Two flanged joints on the suction side of a dredging pump need a seal: one at each end of a steel elbow.

The elbow's flanges are 6 mm laser-cut stainless plate, 154 x 136 mm. They meet 6 mm plates at least as large, and all may be slightly warped by welding. The elbow's bore is 100 mm, on the flange's centre. Four M8 bolts stand on a 128 x 104 mm rectangle, the longer side along the 154 mm. Sandy drinking water passes at 100 m3/h with stones up to 45 mm, so nothing should stick out into the bore. The pump's suction makes the pressure inside up to 0.2 bar lower than outside. The joints are opened whenever the pump comes off. With two per machine, we use 40 a year.

Welded flanges are never quite flat, so the seal has to be soft enough to fill their waves: 2 mm EPDM sheet, tightened to about 1.7 mm. EPDM stands water well and can be had in drinking-water grades.

It covers the full face rather than a ring inside the bolts. The bolts then locate it, and the plates can't tilt over an inner edge. The outline is 152 x 134 mm, 1 mm inside the flanges all round, so that less rubber shows when it spreads. The bore is 110 mm, 5 mm back from the elbow's all round. The narrowest land between bore and outline is 12 mm, ample for 0.2 bar.

A 100 mm bore, flush with the elbow, would be too small. Rubber keeps its volume, so at 1.7 mm the 17 mm land of such a gasket would widen to 17 x 2 / 1.7 = 20 mm: 1.5 mm at each edge, and more where the land is wider. Outside, the little that shows does no harm. Inside, it would stick out into the bore, in the way of sand and stones. With the 110 mm bore, the land is widest towards the corners: 40 mm, which widen to 40 x 2 / 1.7 = 47 mm. That is 3.5 mm at each edge, so the rubber stays within its 5 mm.

The four bolt holes are 9 mm. The pattern is the same either way up, so it can't be fitted wrongly. At 40 a year it is cut by laser from sheet, without a die.

CAD program (FreeCAD, mm):

```python
"""Elbow gasket."""

import FreeCAD as App
import Part
from FreeCAD import Vector

GASKET = 2
ELBOW_D = 104
ELBOW_WALL = 2
SPREAD = 5  # the gasket's edge stands so far back from the elbow's bore, as squeezed rubber spreads
FLANGE = (154, 136)
FLANGE_HOLES = (128, 104)
CLEAR = {3: 3.4, 4: 4.5, 5: 5.5, 6: 6.6, 8: 9, 10: 11}  # ISO 273 clearance holes


def disc(d, t, x=0, y=0):
    return Part.makeCylinder(d / 2, t, Vector(x, y, 0))


def oblong(w, h, t, r):
    box = Part.makeBox(w, h, t, Vector(-w / 2, -h / 2, 0))
    upright = [e for e in box.Edges if e.BoundBox.ZLength > t / 2]
    return box.makeFillet(r, upright)


def grid(x, y):
    return [(i * x / 2, j * y / 2) for i in (-1, 1) for j in (-1, 1)]


def flange_holes(t):
    return [disc(CLEAR[8], t, *spot) for spot in grid(*FLANGE_HOLES)]


t = GASKET
plate = oblong(FLANGE[0] - 2, FLANGE[1] - 2, t, r=16)
plate = plate.cut([disc(ELBOW_D - 2 * ELBOW_WALL + 2 * SPREAD, t), *flange_holes(t)])

result = plate
Part.show(result)
```
